- The outboard half of a folding joint in a drone's arm. 1,800 a year.
- Datum: the joint plane, z = 0, on the arm's axis; the other half lies at z > 0.
- Pivot: a 6 mm coiled spring pin along x, at y = 15, z = 0, tight enough here that friction holds the arm at any angle. The other half has a slot for it, 15.2 mm wide and 8.5 mm deep, between two cheeks that reach past the joint plane to z = −6, from y = 9.5 outward.
- The arm folds 130° and then rests on a flat stop 5.2 mm from the pin's axis.
- A 35 mm carbon tube enters from behind. A split collar of 38 mm bore, 15 mm wide, clamps it; two M3 side screws at z = −80.5, turned 12° from y, stop it turning.
- A locking sleeve pulls on a shoulder at z = −16.5, over a 43 mm knuckle, and slides back 52 mm on 40 mm diameter. An O-ring of 1.5 mm cord drags in its 40.3 mm bore at z = −19.
- A 15 mm bundle of leads passes through and bends at the fold.
- Flight load: 59 N m, through joint face and sleeve.

Nearly everything here is round about one axis, so I turn it from 7075-T6 bar and mill only the knuckle and the slit. Hard anodising protects the barrel, on which the sleeve slides.

The milled tongue is 15 mm wide and reaches 6 mm past the joint plane. Its rounded corners swing within 7.6 mm of the pin's axis, inside the 8.5 mm slot. Its back is a flat at y = 20.2, which lands on the stop. About 2 mm of metal is left on either side of the pin's hole, and about 1 mm at its mouths, where the tongue's edges are rounded. That is thin, but in flight the joint face and sleeve carry the load, and the pin has only the arm's weight when unlocked.

The tube seats 64 mm deep, and the last 15 mm is slit so that the collar can close it. The leads' bore is 18 mm, flared to 20 at the tube and 20.2 wide from z = −11.5 to the joint plane. That alone doesn't keep edges off the leads: when folded, they bend over the tongue's tip at z = 6, and the milled relief breaks into the bore, down to z = −11.5. Left square, these edges could chafe through the leads, so all of them are rounded to 1 mm, and the rim of the joint face to 0.5. Where the tube's seat begins, the barrel is 40 mm over 35.1, and bending gives 23 MPa.

CAD program (CadQuery, mm):

```python
"""Hinge tongue."""

import math
import cadquery as cq

PASS = 3.2


def span(width):
    return -width / 2, width / 2


TUBE_SEAT = 35.1
PIN_Y = 15
PIN_D = 6
PIN_TILT = 12
KNUCKLE_D = 43
KNUCKLE_BORE = 18
BORE_FLARE = 20
LUG_H = 6
LUG_Y = 9.5
TONGUE_W, TONGUE_Y, TONGUE_BACK, RELIEF, RELIEF_Y = 15, 10.1, 20.2, 11.5, 1
EDGE_R = 1  # the folded leads bear on the tongue's tip and on the relief's edges
DRAG_RING_Z, DRAG_GROOVE_D, RING_GROOVE_W = -19, 37.6, 2  # a greased O-ring, squeezed 10 % under the sleeve's lip, keeps it from shaking loose
LOCK_THREAD = 45
TONGUE_L = 88
TONGUE_STOP = 24
SHOULDER = 16.5
BARREL_D = 40
COLLAR_SEAT = 38
COLLAR_W = 15
SLIT = 1.5


def socket_profile(length, stop):
    """The tube socket of a hinge half, from the collar's shoulder round to the knuckle; the leads' bore is flared at both ends."""
    seat, bore = COLLAR_SEAT / 2, TUBE_SEAT / 2
    return [(seat, COLLAR_W - length), (seat, 0.4 - length), (seat - 0.4, -length), (bore + 0.4, -length), (bore, 0.4 - length), (bore, -stop),
            (BORE_FLARE / 2, -stop), (KNUCKLE_BORE / 2, 0.6 - stop), (KNUCKLE_BORE / 2, -2), (BORE_FLARE / 2, 0), (BORE_FLARE / 2, LUG_H),
            (KNUCKLE_D / 2 - 0.5, LUG_H), (KNUCKLE_D / 2, LUG_H - 0.5)]


TONGUE_PROFILE = [*socket_profile(TONGUE_L, TONGUE_STOP), (KNUCKLE_D / 2, -SHOULDER), (BARREL_D / 2, -SHOULDER), (BARREL_D / 2, COLLAR_W - TONGUE_L)]


def side_holes(r, z, d, turn=0):
    """Two holes that face each other across a tube along z."""
    return (
        cq.Workplane("XZ", origin=(0, 0, z))
        .circle(d / 2)
        .extrude(r + 0.5, both=True)
        .rotate((0, 0, 0), (0, 0, 1), turn)
    )


def block(xs, ys, zs):
    size = [b - a for a, b in (xs, ys, zs)]
    return cq.Workplane("XY").box(*size, centered=False).translate((xs[0], ys[0], zs[0]))


r = LOCK_THREAD / 2

# what stands above the relief's floor, round-edged for the leads
tip = (
    block(span(TONGUE_W), (TONGUE_Y, TONGUE_BACK), (-RELIEF, LUG_H))
    .edges("not <Z")
    .fillet(EDGE_R)
)

# the relief and the wider bore in one, with round corners between them
x = TONGUE_Y + RELIEF_Y
mid = RELIEF_Y * math.sqrt(0.5)
relief = (
    cq.Workplane("XY", origin=(0, 0, -RELIEF))
    .moveTo(-x, RELIEF_Y)
    .threePointArc((-x + mid, mid), (-TONGUE_Y, 0))
    .threePointArc((0, -TONGUE_Y), (TONGUE_Y, 0))
    .threePointArc((x - mid, mid), (x, RELIEF_Y))
    .lineTo(r, RELIEF_Y)
    .lineTo(r, r)
    .lineTo(-r, r)
    .lineTo(-r, RELIEF_Y)
    .close()
    .extrude(RELIEF + LUG_H)
)

tongue = (
    cq.Workplane("XZ")
    .polyline(TONGUE_PROFILE)
    .close()
    .revolve(360, (0, 0, 0), (0, 1, 0))
    .cut(block((-r, r), (-r, LUG_Y), (0, LUG_H)))
    .cut(block((-r, r), (TONGUE_BACK, r), (-SHOULDER, LUG_H)))
    .cut(relief)
)

# the bore's edge in the relief's floor
b = KNUCKLE_BORE / 2 + 0.1
tongue = tongue.edges(
    cq.selectors.BoxSelector((-b, -b, -RELIEF - 0.1), (b, b, -RELIEF + 0.1), boundingbox=True)
).fillet(EDGE_R)

# the rim of the joint face
b = TONGUE_Y + 0.1
tongue = tongue.edges(
    cq.selectors.BoxSelector((-b, -b, -0.1), (b, 0.1, 0.1), boundingbox=True)
).fillet(EDGE_R / 2)

drag_groove = (
    cq.Workplane("XY", origin=(0, 0, DRAG_RING_Z - RING_GROOVE_W / 2))
    .circle(KNUCKLE_D / 2)
    .circle(DRAG_GROOVE_D / 2)
    .extrude(RING_GROOVE_W)
)
pin_hole = cq.Workplane("YZ").center(PIN_Y, 0).circle((PIN_D + 0.02) / 2).extrude(r, both=True)

result = (
    tongue.union(tip)
    .cut(drag_groove)
    .cut(block((-r, r), span(SLIT), (-TONGUE_L, COLLAR_W - TONGUE_L)))
    .cut(pin_hole)
    .cut(side_holes(COLLAR_SEAT / 2, COLLAR_W / 2 - TONGUE_L, PASS, turn=PIN_TILT))
)
```
